At the tip of a robot's wrist, a reducer turns the tool flange. One part must clamp the reducer to the wrist housing, surround it and carry the oil seal that keeps dust out. Along the axis, from the housing's face: the reducer's flange is 62 mm across and 2.5 mm thick, with six 3.4 mm holes on a 56 mm circle over M3 threads 8 mm deep; its body is 50 mm across and ends at 21 mm. The tool flange, 40 mm across, turns from 22 mm outward, and tools begin at 32 mm. The seal is 40 x 47 x 4 mm. Hands touch this area, and 1,500 robots a year each need one.

Clamp, cover and seal seat share one axis, so a single turned sleeve does all three. It stands on the reducer's flange and is 25.5 mm long, which ends it 4 mm short of the tool.

Its 50 mm bore centres on the reducer's body, and so sets the seal true to the turning flange. A narrower step of 43 mm follows. It clears the flange by 1.5 mm all round, stays 0.5 mm off the reducer's end and gives the seal a shoulder. The seal is pressed into a 47 mm seat that is as deep as the seal, 4 mm.

Six M3 x 35 screws run the whole length and reach 7 mm into the housing. Beside their holes only 1.3 mm of wall is left to bore and outside, so I choose steel C45 over aluminium. The ring is turned from tube to save chips, drilled, and nickel-plated where hands touch it.

The part in build123d (millimetres):

```python
"""Seal ring. z = 0 is the wrist's centre: the housing's face lies at z = 36, and the tool toward +z."""

import math
from typing import NamedTuple
from build123d import *

class Disc(NamedTuple):
    """A circle that an outline wraps round; a plain (u, v, r) is a corner rounded by r."""
    u: float
    v: float
    r: float


class Holes(NamedTuple):
    """Like holes, cut from the side `way` into the face at `level`.
    Kinds: drill (through), tap, tap through, ream, ream flat (to its floor), flat (counterbore), mill (round pocket), bore (H7 seat)."""
    way: str
    level: float
    spots: list
    d: float
    depth: float
    kind: str = "drill"


class Pocket(NamedTuple):
    """A milled rectangle (u0, u1, v0, v1) with round corners."""
    way: str
    level: float
    bounds: tuple
    r: float
    depth: float


class Turned(NamedTuple):
    """A round piece along z from `start`: steps of (diameter, z where the step ends); `flare` opens the bore's far end."""
    start: float
    outside: list
    inside: list = []
    flare: float = 0


class Reducer(NamedTuple):
    """A strain-wave unit: z = 0 is its output face, and the input lies toward +z."""
    name: str
    ratio: int
    d: float
    length: float
    out_d: float
    out_spots: list
    out_screw: float
    fix_spots: list
    fix_screw: float
    pilot: float
    shaft: float
    shaft_out: float
    hub: float
    grams: tuple
    bore: float = 0
    flange: float = 0
    pins: list = []


def polar(d, angles, u=0, v=0):
    return [(u + d / 2 * math.cos(math.radians(a)), v + d / 2 * math.sin(math.radians(a))) for a in angles]


def ring(d, number, first=0, u=0, v=0):
    return polar(d, [first + 360 * k / number for k in range(number)], u, v)


def rect(u0, u1, v0, v1, r):
    return [(u0, v0, r), (u1, v0, r), (u1, v1, r), (u0, v1, r)]


WRIST = 70
DRAFT = 1
LEAD_IN = 0.4
DRILL_POINT = 0.18  # of its diameter, at 140 degrees
PITCH = {3: 0.5, 4: 0.7, 5: 0.8, 6: 1, 8: 1.25, 10: 1.5, 16: 2}
CLEAR = {3: 3.4, 4: 4.5, 5: 5.5, 6: 6.6, 8: 9}
ORIGIN_PIN = 3  # J1 to J5 are mastered at 0 with a gauge pin through two reamed holes, J6 by its flange's dowel hole
MITRE_SHIM = (6.1, 12, 0.3)  # DIN 988, picked to set the gear's mounting distance within 0.05
STOP_PIN, J1_ORIGIN = (-51.5, 0), 11  # in J1's output ring; the origin hole lies so far under its face
WRIST_BOLTS = polar(29, (74, 106, 164, 196, 254, 286))
WRIST_DOWEL, OUTPUT_DOWEL = (polar(29, (side * 135,)) for side in (1, -1))
HAT = 24  # height of J1's output ring
REDUCER = {
    "J1": Reducer("hollow hat-type strain wave reducer size 25, 50:1, with cross-roller bearing", 50, 86, 40,
                  114, polar(106, (0, 62, 81, 99, 118, 180, 230, 256, 284, 310)), 4, ring(77, 12, 15), 4,
                  66, 38, 12, 9, (620, 1080, 330, 10), bore=29,
                  pins=[Holes("+z", HAT, [STOP_PIN], 6, 11.5), Holes("-y", -57, [(0, J1_ORIGIN)], ORIGIN_PIN, 5)]),
    "J2": Reducer("strain wave reducer size 25, 100:1, with cross-roller bearing", 100, 86, 38,
                  64, ring(42, 8, 22.5), 8, ring(77, 12, 15), 4, 60, 14, 24, 12, (760, 480, 230, 8)),
    "J3": Reducer("strain wave reducer size 20, 100:1, with cross-roller bearing", 100, 70, 28,
                  52, ring(32, 8, 22.5), 5, ring(62, 16, 11.25), 3, 48, 10, 17, 7, (380, 220, 110, 5)),
    "J4": Reducer("hollow strain wave reducer size 17, 50:1, with cross-roller bearing", 50, 70, 36,
                  52, ring(42, 8, 22.5), 4, polar(62, (0, 45, 90, 135, 180, 270)), 4, 44, 25, 14, 7, (480, 230, 150, 5), bore=19),
    "J5": Reducer("strain wave reducer size 14, 50:1, with cross-roller bearing", 50, 50, 24,
                  36, WRIST_BOLTS, 3, ring(56, 8), 3, 0, 6, 7.3, 7, (190, 85, 40, 3), flange=62, pins=[Holes("-z", 0, OUTPUT_DOWEL, 3, 4.5)]),
}
REDUCER["J6"] = REDUCER["J5"]._replace(name=REDUCER["J5"].name + " and long input shaft", fix_spots=ring(56, 6), pilot=20,
                                       shaft_out=28.5, hub=9.5 + MITRE_SHIM[2])
REDUCER_FLANGE = 2.5
J6_OUTPUT = WRIST - 10
J6_SEAT = J6_OUTPUT - REDUCER["J6"].length
SEAL_RING = Turned(J6_SEAT + REDUCER_FLANGE, [(62, 64)], [(50, 57.5), (43, 60), (47, 64)])


def point(axis, level, u=0, v=0):
    """The point at `level` along an axis; u and v are the other two coordinates, in the order x, y, z."""
    return Vector(*{"x": (level, u, v), "y": (u, level, v), "z": (u, v, level)}[axis[-1]])


def toward(way):
    return point(way, -1 if way[0] == "-" else 1)


def facing(way, level, u=0, v=0):
    """A place whose z points along `way`."""
    return Plane(point(way, level, u, v), x_dir=point(way, 0, 1), z_dir=toward(way)).location


def outline(corners, axis, level, inset=0):
    """Lines and arcs counterclockwise round corners and discs, drawn `inset` further in."""
    if len(corners) == 1:
        return Wire.make_circle(corners[0].r - inset, Plane(facing("+" + axis, level, *corners[0][:2])))
    wraps = [c.r if isinstance(c, Disc) else 0 for c in corners]
    normals = [math.atan2(b[1] - a[1], b[0] - a[0]) - math.acos((ra - rb) / math.dist(a[:2], b[:2]))
               for a, b, ra, rb in zip(corners, corners[1:] + corners[:1], wraps, wraps[1:] + wraps[:1])]
    arcs = []
    for k, (u, v, r) in enumerate(corners):
        turn = (normals[k] - normals[k - 1]) % math.tau
        if turn > math.pi and not wraps[k]:
            turn -= math.tau
        r = max(r - inset, 1) if turn > 0 else -max(r + inset, 1)
        back = 0 if wraps[k] else (inset + r) / math.cos(turn / 2)
        middle = normals[k - 1] + turn / 2
        u, v = u - back * math.cos(middle), v - back * math.sin(middle)
        arcs.append([point(axis, level, u + r * math.cos(t), v + r * math.sin(t)) for t in (normals[k - 1], middle, normals[k])])
    return Wire([edge for a, b in zip(arcs, arcs[1:] + arcs[:1]) for edge in (Edge.make_three_point_arc(*a), Edge.make_line(a[2], b[0]))])


def slab(corners, axis, start, end, inset=0, edge=0, draft=DRAFT):
    """An outline drawn from start to end with draft; `edge` rounds the rim of the far end."""
    taper = abs(end - start) * math.tan(math.radians(draft))
    if len(corners) == 1:
        base = Plane(facing("+-"[end < start] + axis, start, *corners[0][:2]))
        r = corners[0].r - inset
        solid = Solid.make_cone(r, r - taper, abs(end - start), base) if draft else Solid.make_cylinder(r, abs(end - start), base)
    elif draft:
        solid = Solid.make_loft([outline(corners, axis, start, inset), outline(corners, axis, end, inset + taper)], ruled=True)
    else:
        solid = Solid.extrude(Face(outline(corners, axis, start, inset)), point(axis, end - start))
    if edge:
        solid = solid.fillet(edge, [e for e in solid.edges() if abs(e.center().dot(point(axis, 1)) - end) < 0.001])
    return solid


def section(points):
    """A half section (r, z), to be revolved about z."""
    return Face(Wire.make_polygon([(r, 0, z) for r, z in points]))


def drilled(holes):
    """Diameter and full depth of the drill that goes before a tap or reamer."""
    if holes.kind == "ream":
        return round(holes.d - 0.2, 1), holes.depth + 0.6
    return holes.d - PITCH[holes.d], holes.depth + 3 * PITCH[holes.d]


def hole_section(holes):
    r, depth = holes.d / 2, holes.depth
    mouth = [(0, 0), (r + LEAD_IN, 0), (r, -LEAD_IN)] if holes.kind == "bore" else [(0, 0), (r, 0)]
    if holes.kind in ("tap", "ream"):
        core, deep = drilled(holes)
        return section([*mouth, (r, -depth), (core / 2, -depth), (core / 2, -deep), (0, -deep - DRILL_POINT * core)])
    return section([*mouth, (r, -depth), (0, -depth)])


def machine(*features):
    """Cuts holes and pockets into the part that is being built."""
    for f in features:
        if isinstance(f, Pocket):
            floor = f.level + (f.depth if f.way[0] == "-" else -f.depth)
            add(slab(rect(*f.bounds, f.r), f.way[1], f.level, floor, draft=0), mode=Mode.SUBTRACT)
        else:
            tool = Solid.revolve(hole_section(f), 360, Axis.Z)
            add([facing(f.way, f.level, *spot) * tool for spot in f.spots], mode=Mode.SUBTRACT)


def contour(start, steps, side, flare=0):
    """The (r, z) corners along turned steps, with a lead-in on each edge that stands out; side is 1 outside and -1 in a bore."""
    points, z0 = [], start
    for k, (d, z1) in enumerate(steps):
        r = d / 2
        rises = k == 0 or side * (d - steps[k - 1][0]) > 1
        falls = k == len(steps) - 1 or side * (d - steps[k + 1][0]) > 1
        points += [(r - side * LEAD_IN, z0), (r, z0 + LEAD_IN)] if rises else [(r, z0)]
        lead = flare if flare and k == len(steps) - 1 else LEAD_IN
        points += [(r, z1 - lead), (r - side * lead, z1)] if falls else [(r, z1)]
        z0 = z1
    return points


def turned_section(piece):
    bore = contour(piece.start, piece.inside, -1, piece.flare) or [(0, piece.start), (0, piece.outside[-1][1])]
    return section(contour(piece.start, piece.outside, 1) + bore[::-1])


def turned(piece, *features):
    with BuildPart() as part:
        revolve(turned_section(piece), Axis.Z)
        machine(*features)
    return part.part


SEAL_RING_HOLES = [Holes("+z", 64, REDUCER["J6"].fix_spots, CLEAR[3], 64 - SEAL_RING.start)]

result = turned(SEAL_RING, *SEAL_RING_HOLES)
```
